Fixed plate that holds three planet gears round a wheel's axle and passes their reaction to it.

- Datum: the face the planets run against; plus is toward them.
- Axle: seat 20.05 mm, up to +9.2, with a collar 23 mm across that ends at -4. Two 5 mm keys, opposite each other, lie from -3.5 to +8.5 and stand 2 mm proud.
- Planet pins: three at 120 degrees, axes 28.8 mm out, seats 6.53 mm across, from -7 to -0.6; their 9 mm heads bear on the back.
- Planet pinions: 16.5 mm across, from +0.6. Larger planet gears begin at +10.6 and come within 10 mm of the axle's centre. The sun gear that drives them, 23.2 mm across, turns from +9.6.
- Behind, a turning boss 42 mm across, bevelled 2 mm, ends at -6.5. The wheel bearing in it, 35 mm across, ends at -5.5, and its outer ring turns too.
- A ring gear with a 70.9 mm opening slides over the plate at assembly.
- Torque: 41 N m at peak, possibly all on one pin.
- Oily, enclosed. Quantity: 1,000 a year.

At peak one pin may take 41 / 0.0288 = 1.4 kN, so each pin needs a stiff, close seat. The plate is 7 mm thick, in 42CrMo4, turned from a sawn slice. Its three pin holes are reamed in one set-up, since their spacing sets the gear mesh.

The plate is 70 mm across, which just lets the ring gear pass. A hub 32 mm across runs forward to +8.5, inside the pinions and short of the sun and the larger gears. With it the bore grips the axle over 12.5 mm instead of 4.

The 20 mm bore is a press fit, drawn with 0.05 mm of interference. With the bore to H7 and the axle's seat to js6, at least 0.022 mm is left. I estimate that it then still holds 56 N m, against 41. Two keyways clock the carrier and back up the fit.

The back is hollowed to -4, where it meets the collar. The hollow is 39 mm across and opens at 45 degrees, so the turning boss keeps about 2 mm of air, and the bearing 1.5 mm.

CAD program (build123d, mm):

```python
"""Carrier. It is drawn about the z axis: the brief's datum lies at z = -25, and its plus is +z."""

import math
from build123d import *

MAIN_Z = 30.5  # the wheel bearing behind the plate has its inner face at z = -30.5
COLLAR_W = 1.5
CARRIER_SEAT = 20
KEY_W = 5
KEY_HUB_DEPTH = 2.3
MODULE = 0.8
SUN_TEETH = 27
WHEEL_TEETH = 45
PLANETS, PLANET_CLOCK = 3, 90
PLANET_R = MODULE * (SUN_TEETH + WHEEL_TEETH) / 2
CARRIER_R, CARRIER_T, CARRIER_HUB_D, CARRIER_RECESS_R = 35, 7, 32, 19.5  # its press fit holds 56 N m or more, against 41; the keys clock it and back it up
CARRIER_Z, CARRIER_END = -32, -16.5
PIN_SEAT = 6.5
CARRIER_BACK = COLLAR_W - MAIN_Z
CARRIER_FACE = CARRIER_Z + CARRIER_T


def chamfered(corners):
    """The points of a turned outline. A corner is (r, z), or (r, z, chamfer)."""
    points = []
    for before, corner, after in zip(corners[-1:] + corners[:-1], corners, corners[1:] + corners[:1]):
        if len(corner) == 2:
            points.append(corner)
            continue
        for other in (before, after):
            share = corner[2] / math.dist(corner[:2], other[:2])
            points.append((corner[0] + share * (other[0] - corner[0]), corner[1] + share * (other[1] - corner[1])))
    return points


def half_section(corners, blends=None):
    """blends: the radius that rounds each of these corners."""
    with BuildSketch(Plane.XZ) as sketch:
        with BuildLine():
            Polyline(*chamfered(corners), close=True)
        make_face()
        for corner, radius in (blends or {}).items():
            fillet(sketch.vertices().sort_by_distance(corner)[0], radius)
    return sketch.sketch


CARRIER = [(CARRIER_SEAT / 2, CARRIER_BACK, 0.4), (CARRIER_RECESS_R, CARRIER_BACK), (CARRIER_RECESS_R + CARRIER_BACK - CARRIER_Z, CARRIER_Z), (CARRIER_R, CARRIER_Z, 0.5),
           (CARRIER_R, CARRIER_FACE, 0.5), (CARRIER_HUB_D / 2, CARRIER_FACE, 1), (CARRIER_HUB_D / 2, CARRIER_END, 0.5), (CARRIER_SEAT / 2, CARRIER_END, 0.3)]

with BuildPart() as carrier:
    revolve(half_section(CARRIER), Axis.Z)
    Box(CARRIER_SEAT + 2 * KEY_HUB_DEPTH, KEY_W, 2 * MAIN_Z, mode=Mode.SUBTRACT)  # two keyways
    with Locations(Location((0, 0, CARRIER_Z), (180, 0, 0))):
        with PolarLocations(PLANET_R, PLANETS, -PLANET_CLOCK):
            CounterSinkHole(PIN_SEAT / 2, PIN_SEAT / 2 + 0.3, CARRIER_T, 90)

result = carrier.part
```
